The rocker that moves a grinder's workhead hangs on a yoke, which slides 12 mm along a fixed post. We need the screw that clamps the yoke by hand and also limits that travel.

From the post's front face: the wall is 10 mm thick, with a level slot 8.4 mm wide whose ends stop an 8 mm shank after 12 mm. Behind the wall the yoke has an M8 thread, 20 mm deep.

A ball lever turns the part. It has 9.5 mm of M8 thread and a 16 mm ball centred 69 mm from the screw's axis, and it must swing clear of the post.

The rocker pushes the yoke along the slot, and only friction holds it: 324 N of spring at 45°, plus 50 N of grinding, give 324 / cos 45° + 50 = 508 N. Dry dust. 60 a year.

Friction at one face has to hold 508 N, so the screw must pull 508 / 0.15 = 3,390 N. That takes 0.2 x 8 x 3,390 = 5,400 N mm, or 79 N on a ball 69 mm out, which a hand can give.

- **Shank:** 8 mm and plain for the first 7 mm, so over most of the wall the slot's ends meet a smooth shank and not the thread.
- **Thread:** M8, ending 26 mm behind the face, which puts about 15 mm in the yoke.
- **Head:** 25 mm across and 24 high. Its 22 mm underside bridges the 8.4 mm slot with nearly 7 mm on each side.
- **Lever hole:** tapped M8 into the head's side, 12 mm above the face, so the 16 mm ball passes the post with 4 mm to spare.

The thread's relief, 6.2 mm, is the weakest section: 3,390 / 30.2 = 112 MPa. Free-cutting steel carries that. The hub is turned from bar and polished for the hand.

The part in CadQuery (millimetres):

```python
"""Clamp hub."""

import cadquery as cq

CLAMP_D = 8
CLAMP_THREAD = (-26, -7)
BALL_LEVER_Z = 12

# The outline of an outside thread: a chamfer at its tip and a relief before its shoulder.
pitch = 1.25
tip, shoulder = CLAMP_THREAD
deep = round(0.7 * pitch, 1)
relief = shoulder - 2 * pitch

hub = (
    cq.Workplane("XZ")
    .moveTo(0, tip)
    .lineTo(CLAMP_D / 2 - deep, tip)
    .lineTo(CLAMP_D / 2, tip + deep)
    .lineTo(CLAMP_D / 2, relief)
    .lineTo(CLAMP_D / 2 - deep, relief)
    .lineTo(CLAMP_D / 2 - deep, shoulder)
    .lineTo(CLAMP_D / 2, shoulder)
    .lineTo(CLAMP_D / 2, 0)
    .lineTo(11, 0)
    .lineTo(12.5, 3)
    .lineTo(12.5, 24 - 7)
    .tangentArcPoint((12.5 - 7, 24), relative=False)
    .lineTo(0, 24)
    .close()
    .revolve(360, (0, 0, 0), (0, 1, 0))
)

ball_lever_hole = (
    cq.Workplane("XZ", origin=(0, -1, BALL_LEVER_Z))
    .circle(CLAMP_D / 2)
    .extrude(12)
)
hub = hub.cut(ball_lever_hole)

result = hub
```
